The right wing of a small drone is soft foam and comes off for transport. Its root needs a hard end that holds the connecting parts. Quantity: 3,000 a year.

Measure outboard from the root face, y aft from the nose, z up from the boom's axis. The root section is a NACA four-digit one, 289 mm long from y 223, 11.5 % thick with 2 % camber at 40 % of the chord, plus a wedge that grows evenly from nothing at the front to a 3 mm trailing edge, its chord line falling 1.75° aft from z 17. Behind y 412 the root leaves the flat face.

On z 18.5 sit: two 8 mm spars at y 296 and 371, which run on into 10 mm sleeves in the foam; two latch studs at y 270 and 389 with M4 shanks 6 mm long; and a plug at y 339. The plug's flange is 39.1 x 12.5 mm with its rear face 8.1 mm outboard, its body 27 x 10 mm, its 2.2 x 6.5 mm tapping screws 33.3 mm apart.

Lifting the aircraft by a wing can pull 60 N on the studs. The spars carry the bending.

The studs' pull has to spread into foam, so the rib is a cap: a 1.8 mm web across the root, with a band that reaches 15 mm out over the wing's skin. Where the foam isn't cut away for plug and studs, the band gives roughly 2,000 mm² of glue, so 60 N is only 0.03 MPa. It runs from y 255 to 385 at full depth and tapers away by y 412, where the flat face ends.

Glass-filled nylon is moulded with the parting at the root face. The band thins from about 1.9 to 1.5 mm outward.

The plug sits in a well of 42 x 14.4 mm, 8.1 mm deep, which clears its flange all round. The floor has a 27.4 x 10.4 mm window and two bosses for its screws.

Behind each stud a 9.4 mm boss takes a hot-pressed M4 insert in a 5 mm hole, because the studs are tightened into metal better than into nylon. The spar holes are 8.2 mm, so the spars load their sleeves and not this web.

The part in CadQuery (millimetres):

```python
"""Right root rib, built as the left one and mirrored.

x counts from the aircraft's centre line: the finished rib's root face is at x = -54, and outboard is toward -x.
"""

import math
import cadquery as cq

SIDES = (1, -1)  # aft, forward
DRAFT = 1
PILOT = 1.7
ROOT_X, ROOT_LE, ROOT_TE, ROOT_Z = 54, 223, 512, 17
INCIDENCE = 1.75
THICKNESS, CAMBER = 0.115, 0.02
EDGE = 3  # trailing edges, the thinnest foam that fills
ROOT_BEND = 412
RIB_Y, RIB_BAND, RIB_T = (255, ROOT_BEND), 15, 1.8
SPAR_YS = (296, 371)
SPAR_Z = 18.5
SPAR_D = 8
STUD_YS = (270, 389)
STUD_THREAD = 4
STUD_SHANK = 6
PLUG_Y = 339
PLUG_HOLES = 33.3
PLUG_DEPTH = 8.1
PLUG_BODY = (27, 10)


def tan(degrees):
    return math.tan(math.radians(degrees))


def side_plane(x):
    """Sketches on it are in y and z, and extrude toward +x."""
    return cq.Workplane("YZ", origin=(x, 0, 0))


def boss(y, x0, x1, d0, d1):
    """A tapered boss along x, at the spars' height."""
    return cq.Solid.makeCone(d0 / 2, d1 / 2, x1 - x0, cq.Vector(x0, y, SPAR_Z), cq.Vector(1, 0, 0))


def rounded(width, height, radius):
    return cq.Sketch().rect(width, height).vertices().fillet(radius)


def foil_height(share, chord, thick, camber, side):
    """A NACA four-digit section's upper (1) or lower (-1) face above its chord."""
    half = 5 * thick * (0.2969 * share ** 0.5 - 0.126 * share - 0.3516 * share ** 2 + 0.2843 * share ** 3 - 0.1036 * share ** 4) + share * EDGE / 2
    crest = 0.4
    return camber * chord * (1 - ((share - crest) / (crest if share < crest else 1 - crest)) ** 2) + side * half


def chord_z(y):
    return ROOT_Z - (y - ROOT_LE) * tan(INCIDENCE)


def root_section(x, grow):
    """The wing's root section, grown all round and set at x."""
    chord = ROOT_TE - ROOT_LE
    shares = [(k / 10) ** 2 for k in range(11)]
    line = [
        cq.Vector(ROOT_LE + s * chord, foil_height(s, chord, THICKNESS * chord, CAMBER, side), 0)
        for side, run in ((1, shares[:0:-1]), (-1, shares))
        for s in run
    ]
    ways = [(line[min(k + 1, len(line) - 1)] - line[max(k - 1, 0)]).normalized() for k in range(len(line))]
    points = []
    for p, way in zip(line, ways):
        y, h = p.x + way.y * grow, p.y - way.x * grow
        points.append(cq.Vector(x, y, chord_z(y) + h))
    return cq.Wire.assembleEdges([
        cq.Edge.makeSpline(points, parameters=list(range(len(points)))),
        cq.Edge.makeLine(points[-1], points[0]),
    ])


def root_prism(x0, grow0, x1, grow1):
    """The root's section carried straight along the span, with draft."""
    return cq.Workplane(obj=cq.Solid.makeLoft([root_section(x0, grow0), root_section(x1, grow1)], True))


PLUG_SCREW_YS = [PLUG_Y + side * PLUG_HOLES / 2 for side in SIDES]


def rib_outline():
    return [(ROOT_X - 1, RIB_Y[0]), (ROOT_X + RIB_BAND, RIB_Y[0] + 0.5), (ROOT_X + RIB_BAND, RIB_Y[1] - 27), (ROOT_X + RIB_T + 1, RIB_Y[1] - 0.1), (ROOT_X - 1, RIB_Y[1])]


def well(x, wall, depth, radius):
    """The plug's well, grown by a wall and extruded with draft."""
    return (
        cq.Workplane("YZ", origin=(x, PLUG_Y, SPAR_Z))
        .placeSketch(rounded(42 + 2 * wall, 14.4 + 2 * wall, radius))
        .extrude(depth, taper=DRAFT)
    )


def make_left_root_rib():
    inner, floor = ROOT_X + RIB_T, ROOT_X + PLUG_DEPTH
    outline = cq.Workplane("XY", origin=(0, 0, -5)).polyline(rib_outline()).close().extrude(60)
    room = root_prism(inner, -1.45, ROOT_X + RIB_BAND + 1, -1.25)

    rib = (
        root_prism(ROOT_X, 0.45, ROOT_X + RIB_BAND + 1, 0.25)
        .intersect(outline)
        .cut(room)
        .union(well(ROOT_X + 1, RIB_T, PLUG_DEPTH + RIB_T - 1, 3))
    )

    for y in STUD_YS:
        rib = rib.union(cq.Workplane(obj=boss(y, inner - 0.5, ROOT_X + STUD_SHANK + 3, 9.4, 9)))
    rib = rib.cut(
        side_plane(ROOT_X)
        .pushPoints([(y, SPAR_Z) for y in STUD_YS])
        .circle((STUD_THREAD + 1) / 2)  # for an M4 insert
        .extrude(STUD_SHANK + 1.2)
    )

    for y in PLUG_SCREW_YS:
        rib = rib.union(cq.Workplane(obj=boss(y, floor + 1, floor + 5.8, 5.2, 5)))
    rib = rib.cut(well(ROOT_X, 0, PLUG_DEPTH, 1.5))

    spars = side_plane(ROOT_X).pushPoints([(y, SPAR_Z) for y in SPAR_YS]).circle(SPAR_D / 2 + 0.1).extrude(RIB_BAND - 1)
    screws = side_plane(ROOT_X).pushPoints([(y, SPAR_Z) for y in PLUG_SCREW_YS]).circle(PILOT / 2).extrude(RIB_BAND - 1)
    plug = (
        cq.Workplane("YZ", origin=(ROOT_X, PLUG_Y, SPAR_Z))
        .placeSketch(rounded(PLUG_BODY[0] + 0.4, PLUG_BODY[1] + 0.4, 2))
        .extrude(RIB_BAND - 1)
    )
    return rib.cut(spars).cut(screws).cut(plug)


result = make_left_root_rib().mirror("YZ")
```
